This part grips the sliding tube in a tripod's leg lock, and is also the lock's only spring.
- Datum: the tube's face at the pad's centre. Across the pad's width, the face slants 14° from square to the push.
- A flat, hard shoe pushes it. The shoe stands 4.0 mm from the datum when shut, 3.6 mm as the lever passes its high point, and 5.6 mm when open; the tube must then slide free.
- Play lets the tube back off by 0.3 mm, and the parts give another 0.2 mm.
- The window round it is 5.6 × 15.6 mm, with one corner (the upper one on the side where the gap between shoe and tube is deeper) cut at 45° by 3 mm and 1.6 mm radii elsewhere.
- The tube, anodised aluminium, must hold 80 N lengthwise. Its far side adds friction of about 0.3.
- Dust, rain, −10 to 40 °C; 300,000 a year.

As the only spring, the pad must be soft enough to forgive tolerances and still press hard. It is moulded in TPU of 90 Shore A, which also grips aluminium well.

Free, it is 5.3 mm tall at its centre. That clears the open gap by about 0.3 mm and is 1.3 mm too tall for the shut one. After play and give, 0.8 mm of squeeze remains: 0.8/5.3 × 30 MPa × 44 mm² ≈ 200 N. With friction of 0.5 here and 0.3 opposite, about 160 N holds the tube. Stiffness and friction are estimates to be tested, and the pad will lose some squeeze with age.

Rubber-like material bulges but does not shrink. A full 5 × 15 mm block holds about 370 mm³, and the window offers only about 320 mm³ at the high point, even with the tube backed off. The middle 11 mm are therefore waisted to 2.6 mm, which brings it down to about 240 mm³. The full-width ends locate it, a cut corner sets which way it goes in, and the sole slants 14° to lie flat on the tube.

CAD program (CadQuery, mm):

```python
"""Pressure pad. Drawn unsqueezed, where it sits in the upper of a leg's two locks, with z up the leg; the shoe presses it along -y, and its slanted sole lies on the inner tube.

The brief's datum is at x = 2, y = 7.11, z = 0; the unsqueezed sole is drawn 0.65 below it."""

from math import cos, radians, tan
import cadquery as cq

TUBE_BACK = -4.5
TUBE_HALF = 7.5
TUBE_SLANT = 14
TUBE_WALL = 1
SHIM_GAP = 0.95
PAD_X = 2
PAD_W = 5
PAD_L = 15
PAD_CORNER = 1.3
PAD_KEY = 2.8
PAD_WAIST, PAD_WAIST_L, PAD_WAIST_R = 2.6, 11, 1  # the waist gives the pad room to bulge in its window, and its ends locate it
PAD_SQUEEZE = 1.3
CAM_SHOE_T = 2.5
CAM_OFF = 11.2
NOSE_R = 2.4
CAM_THROW = 2.7
CAM_PAST = 33
CAM_SHUT = NOSE_R + CAM_THROW * cos(radians(CAM_PAST))


def side_y(size, x):
    """Where the slanted side of a leg tube lies; size 0 is the upper tube, 2 the lower."""
    return TUBE_HALF + (x - TUBE_BACK) * tan(radians(TUBE_SLANT)) - size * (TUBE_WALL + SHIM_GAP) / cos(radians(TUBE_SLANT))


def cam_y(size):
    return side_y(size + 1, PAD_X) + CAM_OFF


left, right = PAD_X - PAD_W / 2, PAD_X + PAD_W / 2
top = cam_y(0) - CAM_SHUT - CAM_SHOE_T + PAD_SQUEEZE / 2

# The cut corner lets it in one way only.
pad = (
    cq.Workplane("XY")
    .polyline([
        (left, side_y(1, left) - PAD_SQUEEZE / 2),
        (right, side_y(1, right) - PAD_SQUEEZE / 2),
        (right, top),
        (left, top),
    ])
    .close()
    .extrude(PAD_L / 2, both=True)
    .edges("|Y").edges("<X").edges(">Z").chamfer(PAD_KEY)
    .edges("|Y").fillet(PAD_CORNER)
)

waist = (
    cq.Workplane("XZ", origin=(PAD_X, 0, 0))
    .rarray(PAD_WAIST + PAD_W, 1, 2, 1)
    .rect(PAD_W, PAD_WAIST_L)
    .extrude(-cam_y(0))
    .edges("|Y").fillet(PAD_WAIST_R)
)

result = pad.cut(waist)
```
